Under a robot's tilting cargo box run two beams with the hinge. Close the box's underside round them against spray and fingers. 30 a year, painted.

Datum: the middle of the box's lower front edge; y runs backward, z up.

- The box's side walls stand at x ±222, from z 0 up; its rear cover begins at y 490.
- The beams' undersides lie at z 3, with M4 threads at x ±142, y 62 and 435.
- Hinge at y 127, z −78. Frame plates stand up round it, out to x ±157.5, and turn 35° against the box.
- With the box level, the chassis deck lies at z −90. The actuator's motor, 40 mm wide on the centre line, then rises to z −42 at y 244.
- The actuator's rod ends in a bracket 76 mm wide at y 449 to 475, which hangs down to z −5.

The cover is a flat flange with a tapered tub in it. The flange, 443 × 488, fits between the box's walls with 0.5 mm on each side and closes the underside round the tub. The tub surrounds the hinge down to z −88, 2 mm above the deck. It is open at the bottom, because the frame plates have to come in; they have about 9 mm on each side. Behind the hinge it slopes up to the flange, so that it stays off the actuator.

Where the actuator still comes through, the router opens it: 52 wide for the motor, and 82 for the rod's bracket, which has to pass when the cover goes on. Nothing else comes through, so there is no other opening behind the hinge. At 80 wide, the motor's would leave 20 mm on each side of it; now 6 mm stay.

Plastic alone can't close these two: spray gets past the motor, and fingers get in behind it, where the opening runs on from y 244 to 312, and past the 22 mm rod, which leaves 30 mm on each side. So 2 mm neoprene sheet covers both openings and laps the plastic by 10 mm. The motor's sheet lies inside the tub, slit down the middle from the tub's edge to y 250; behind that it stays whole. The rod's lies under the flange, cut out round the bracket and slit from there to its front edge. It goes on last, round the rod, since the bracket has to pass the opening first.

When the box turns 35°, the tub's rear edge, 39.5 mm behind the hinge, rises from 2 to 26 mm above the deck, and comes down again on whatever is under it. An apron of the same rubber hangs 35 mm below the tub's edge behind the hinge; at 35° it still reaches 35 × cos 35° = 29 mm down. It is glued 15 mm up the tub's outside, and slit at the corners and for the motor, so that it gives way when the box comes level. It turns away spray and a stray finger, but a finger pushed in under it can still be crushed. A hand-crushing sign on each side of the tub warns of that.

Sheets and apron are cut with a knife and held by flexible contact adhesive on bare ABS, masked before painting. They are pieces of their own; the program builds the ABS cover.

Flange and tub in one piece, this deep, are a natural vacuum forming in 3 mm ABS. Walls with 3° of draft and corners of radius 8 let it off the tool. Four M4 screws from below hold it to the beams. Two 6 mm holes in the sides take plugs.

CAD program (CadQuery, mm):

```python
"""Neck cover. The origin is the brief's datum, but Y runs forward here: the brief's y 435 is -435."""

import math
import cadquery as cq

THICK = 9.53
WALL = 3  # plastic covers
CLEAR = {3: 3.4, 4: 4.5, 5: 5.5, 6: 6.6, 10: 11}
BUSH_COLLAR = 1  # the flange of a plastic bush
MOUNT_X = 186  # the gearboxes' flanges
HINGE_IN_BOX = (-127, -78)
RAIL_H = 28
SHIM_T = 0.46
INNER_X = MOUNT_X - RAIL_H - SHIM_T - THICK
CHEEK_X = INNER_X - BUSH_COLLAR - 0.1 - THICK
CHEEK_MID = CHEEK_X + THICK / 2
TRIM_R = 7
BOX_X = 225
SHELL_Y = -490
NECK_Y, NECK_X, NECK_KNEE, NECK_DEEP, NECK_DRAFT, NECK_R = (-400, -81), 190, (171, -168, -60), 88, 3, 8
NECK_CUT, ROD_SLOT, NECK_SCREWS_Y = (26, -312), (41, -479, -412), (-435, -62)  # the motor has 6 on each side
NECK_PLUG_AT, NECK_PLUG_D = (-96, -22), 6
INSIDE_X = BOX_X - WALL
SIDES = (1, -1)


def tan(a):
    return math.tan(math.radians(a))


def both_sides(*corners):
    """The corners of a right half, then their mirror images."""
    return [*corners, *[(-c[0], *c[1:]) for c in reversed(corners)]]


def neck_body(wall=0, deep=NECK_DEEP):
    """The tapered cover under the box as a solid, or with wall its inside."""
    (back, front), (knee_x, knee_y, knee_z), top = NECK_Y, NECK_KNEE, 12
    lean = (deep + knee_z) * tan(NECK_DRAFT)
    rise = lambda low, high: high + (high - low) * top / -knee_z

    side = cq.Workplane("YZ", origin=(-BOX_X, 0, 0)).polyline([
        (rise(knee_y, back), top),
        (knee_y, knee_z),
        (knee_y + lean, -deep),
        (front - deep * tan(NECK_DRAFT), -deep),
        (front + top * tan(NECK_DRAFT), top),
    ]).close()
    across = cq.Workplane("XZ").polyline(both_sides(
        (knee_x - lean - 5 * tan(NECK_DRAFT), -deep - 5),
        (knee_x, knee_z),
        (knee_x + (NECK_X - knee_x) * (2 * top - knee_z) / -knee_z, 2 * top),
    )).close()
    if wall:
        side = side.offset2D(-wall, "intersection")
        across = across.offset2D(-wall, "intersection")

    # the knees are hollow corners, so their radii grow towards the inside
    side = side.extrude(2 * BOX_X).edges("|X").edges(">>Z[1]").fillet(NECK_R + 4 + wall)
    across = across.extrude(-2 * back).edges("|Y").edges(">>Z[1]").fillet(3 * NECK_R + wall)
    return (
        side.intersect(across)
        .edges()
        .filter(lambda e: abs(e.Center().x) > CHEEK_X and e.BoundingBox().zlen > 0.1)
        .fillet(NECK_R - wall)
    )


def neck_opening(half_width, back, front):
    """A rounded rectangular cutter through the whole depth of the neck."""
    return (
        cq.Workplane("XY", origin=(0, (back + front) / 2, -NECK_DEEP - 1))
        .rect(2 * half_width, front - back)
        .extrude(2 * (NECK_DEEP + 1))
        .edges("|Z")
        .fillet(TRIM_R)
    )


def neck_plugs():
    """Places on the neck's two slanted sides."""
    (y, z), (knee_x, _, knee_z) = NECK_PLUG_AT, NECK_KNEE
    slope = (NECK_X - knee_x) / -knee_z
    return [
        cq.Plane(origin=(s * (NECK_X + slope * z), y, z), xDir=(0, 1, 0), normal=(s, 0, -slope))
        for s in SIDES
    ]


def make_neck_cover():
    width, length = 2 * INSIDE_X - 1, -SHELL_Y - 2
    flange = cq.Workplane("XY", origin=(0, SHELL_Y / 2, 0)).box(
        width, length, WALL, centered=(True, True, False)
    )
    room = cq.Workplane("XY", origin=(0, SHELL_Y / 2, -NECK_DEEP)).box(
        width, length, WALL + NECK_DEEP, centered=(True, True, False)
    )
    neck = (
        neck_body(0, NECK_DEEP + 10)
        .union(flange)
        .intersect(room)
        .cut(neck_body(WALL, NECK_DEEP + 10))
    )

    # room for the cylinder's motor and rod. Slit rubber sheets cover both.
    neck = neck.cut(neck_opening(NECK_CUT[0], NECK_CUT[1], HINGE_IN_BOX[0]))
    neck = neck.cut(neck_opening(*ROD_SLOT))

    screws = (
        cq.Workplane("XY")
        .pushPoints([(s * CHEEK_MID, y) for s in SIDES for y in NECK_SCREWS_Y])
        .circle(CLEAR[4] / 2)
        .extrude(2 * WALL)
    )
    neck = neck.cut(screws)
    for place in neck_plugs():
        neck = neck.cut(cq.Workplane(place).circle(NECK_PLUG_D / 2).extrude(-(WALL + 0.5)))
    return neck


result = make_neck_cover()
```
